Two camera housings are aluminium tubes, 186 mm long, each closed by a 5 mm cap at both ends. Something inside has to pull the caps onto the tube's ends and keep them tight against rain: three places in the larger housing, two in the smaller. The same part in all five, so 100 a year.

At each place both caps have a countersunk hole for an M4 × 16 screw; its tip reaches 11 mm past the cap's inner face. The holes face each other along the tube. Around this line a space 10 mm in diameter is free; beyond it are the cap's rim and the camera.

Pull: 1.5 kN each. The housings heat up in the sun and cool at night, −10 to 40 °C, and the joints must stay closed.

The caps must land on the tube, never on this part. I therefore make it 185.6 mm long, 0.4 mm shorter than the housing. Were it longer, the screws would tighten against it and leave a gap at the seal.

It is a plain 8 mm bar of 6061-T6, faced to length and tapped M4 at both ends. Being aluminium like the tube, it grows and shrinks with it, so the pull hardly changes between sun and frost. Eight millimetres leaves 1 mm all round within the free space.

The threads are 12.5 mm deep, with the drill going two pitches further. The screw's tip enters by just under 11 mm, so it cannot bottom before the cap is tight.

The weakest section is the threaded end: 1.5 kN on 37.7 mm² is 40 MPa, far below what the alloy bears.

The model, in build123d:

```python
"""Tie rod. Shorter than its barrel, so that it draws both caps onto the barrel's ends"""

from math import hypot
from build123d import *

PITCH = {3: 0.5, 4: 0.7, 5: 0.8, 6: 1.0, 8: 1.25, 10: 1.5}
DRILL_POINT = 0.3  # cone of a 118 degree drill, in diameters
BARREL_L = 186
ROD_SHORT = 0.4
ROD_D = 8
ROD_THREAD = 12.5


def chamfered(points):
    """Corners of a polygon; a third number breaks that corner by so much."""
    out = []
    for before, here, after in zip([points[-1], *points], points, [*points[1:], points[0]]):
        if len(here) == 2:
            out.append(tuple(here))
            continue
        for other in (before, after):
            share = here[2] / hypot(other[0] - here[0], other[1] - here[1])
            out.append((here[0] + (other[0] - here[0]) * share, here[1] + (other[1] - here[1]) * share))
    return out


def half_section(points):
    """The face that is revolved about z, from (radius, z) corners."""
    return Face(Wire.make_polygon([(r, 0, z) for r, z in chamfered(points)]))


def level(z, up=1):
    """A plane at that height that faces up or down; facing down, its y is reversed."""
    return Plane((0, 0, z), (1, 0, 0), (0, 0, up))


def sink(plane, points, section):
    cutter = Solid.revolve(half_section(section), 360, Axis.Z)
    add([cutter.moved(plane.location * Pos(x, y)) for x, y in points], mode=Mode.SUBTRACT)


def tapped(plane, points, m, depth):
    """Blind threads, drilled two pitches deeper."""
    core, bottom = round(m - PITCH[m] + 0.01, 1), depth + 2 * PITCH[m]
    sink(plane, points, [(0, 0), (m / 2, 0), (m / 2, -depth), (core / 2, -depth), (core / 2, -bottom), (0, -bottom - DRILL_POINT * core)])


def rod(start, way, d, length, mode=Mode.ADD):
    add(Solid.make_cylinder(d / 2, length, Plane(start, z_dir=way)), mode=mode)


Z = (0, 0, 1)
ROD_L = BARREL_L - ROD_SHORT

with BuildPart() as tie:
    rod((0, 0, 0), Z, ROD_D, ROD_L)
    for z, up in ((0, -1), (ROD_L, 1)):
        tapped(level(z, up), [(0, 0)], 4, ROD_THREAD)

result = tie.part
```
